A range-sensor box swings through 180° at the nose of a rover. Its rear lid is also what the swinging arm holds. Datum: the centre of the box's rear opening.

- Box: 68 mm wide and 54 mm high outside, with screws of 2.2 mm at ±30 mm across and ±23 mm up.
- Arm: a 2 mm thick upright flange, 34 mm wide, lies against the lid's outside. Its two tapping screws, 2.9 × 9.5 mm, are at ±9.5 mm across and 10 mm up.
- Inside, a sonar board stands 7.4 mm in front of the opening. Chips 1.8 mm high on its back, each 6 mm wide, sit at 0 and ±17 mm across.
- Two 1.6 mm leads leave the box's top just ahead of the lid, 3.6 mm either side of the middle. They climb 33.5 mm to the arm's top and need guarding from knocks.

Ten are made a year, for dry outdoor use.

The arm's screws carry the whole box, and a 2 mm lid gives them too little thread. Behind each screw stands a boss 6.4 mm in diameter and 8 mm long, lid included, which takes the 7.5 mm of screw beyond the arm. The bosses reach 6 mm into the box. That is deeper than the chips allow, but at ±9.5 mm they pass between them and stop 1.4 mm short of the board.

For the leads, the lid continues upward as a tongue as wide as the arm. A rib on each edge, 2 mm thick and 6 mm deep overall, makes it a shallow trough open to the front. The ribs reach the arm's top. The tongue stops 5.5 mm lower, where the leads turn back over the arm.

The outside is one flat plane. The lid is printed in ABS on that face, so bosses and ribs stand upright and need no support.

CAD program (build123d, mm):

```python
"""Sensor box lid. The front is toward -x and up is +z; the centre of the box's rear opening lies at (-48, 0, -25)."""

from build123d import *

SMALL_CLEAR = 2.5
LARGE_PILOT = 2.3  # tapping screws ST2.9
PRINT_PLAY = 0.2
WALL = 2
MICRO_SEAT = 18  # underside of the tabs of the servo that swings the arm, above the origin; the horn's face counts from there
MICRO_HORN_FACE = 15.5
ARM_THICK = 2
ARM_HALF = 17
ARM_TOP = MICRO_SEAT + MICRO_HORN_FACE + ARM_THICK
ARM_SCREWS = [(-9.5, -15), (9.5, -15)]  # their bosses stand between the sonar's chips
BOX_REAR = -46
BOX_HALF = 34
BOX_TOP = 2
BOX_BOTTOM = -52
BOX_RIB, BOX_TONGUE_TOP = 6, 30  # a ribbed tongue of the lid rises before the arm, and guards the box's leads
BOX_SCREWS = [(y, w) for y in (-30, 30) for w in (BOX_BOTTOM + 4, BOX_TOP - 4)]
HUNG = (Align.CENTER, Align.CENTER, Align.MAX)
SIDES = (-1, 1)


def span(xs, ys, zs):
    """A block between two values on each axis."""
    return Solid.make_box(*(abs(b - a) for a, b in (xs, ys, zs)), Plane((min(xs), min(ys), min(zs))))


def facing(point, z_dir, x_dir=None):
    return Plane(origin=point, z_dir=z_dir, x_dir=x_dir or ((0, 1, 0) if z_dir[0] else (1, 0, 0))).location


with BuildPart() as lid:
    add(span((BOX_REAR - WALL, BOX_REAR), (-BOX_HALF, BOX_HALF), (BOX_BOTTOM, BOX_TOP)))
    add(span((BOX_REAR - WALL, BOX_REAR), (-ARM_HALF, ARM_HALF), (BOX_TOP, BOX_TONGUE_TOP)))
    for way in SIDES:
        add(span((BOX_REAR - BOX_RIB, BOX_REAR), (way * ARM_HALF, way * (ARM_HALF - WALL)), (BOX_TOP + PRINT_PLAY, ARM_TOP)))
    with Locations(*[facing((BOX_REAR, y, w), (1, 0, 0)) for y, w in BOX_SCREWS]):
        Hole(SMALL_CLEAR / 2, WALL)
    with Locations(*[facing((BOX_REAR, y, w), (1, 0, 0)) for y, w in ARM_SCREWS]):
        Cylinder(3.2, 8, align=HUNG)
        Hole(LARGE_PILOT / 2, 8)

result = lid.part
```
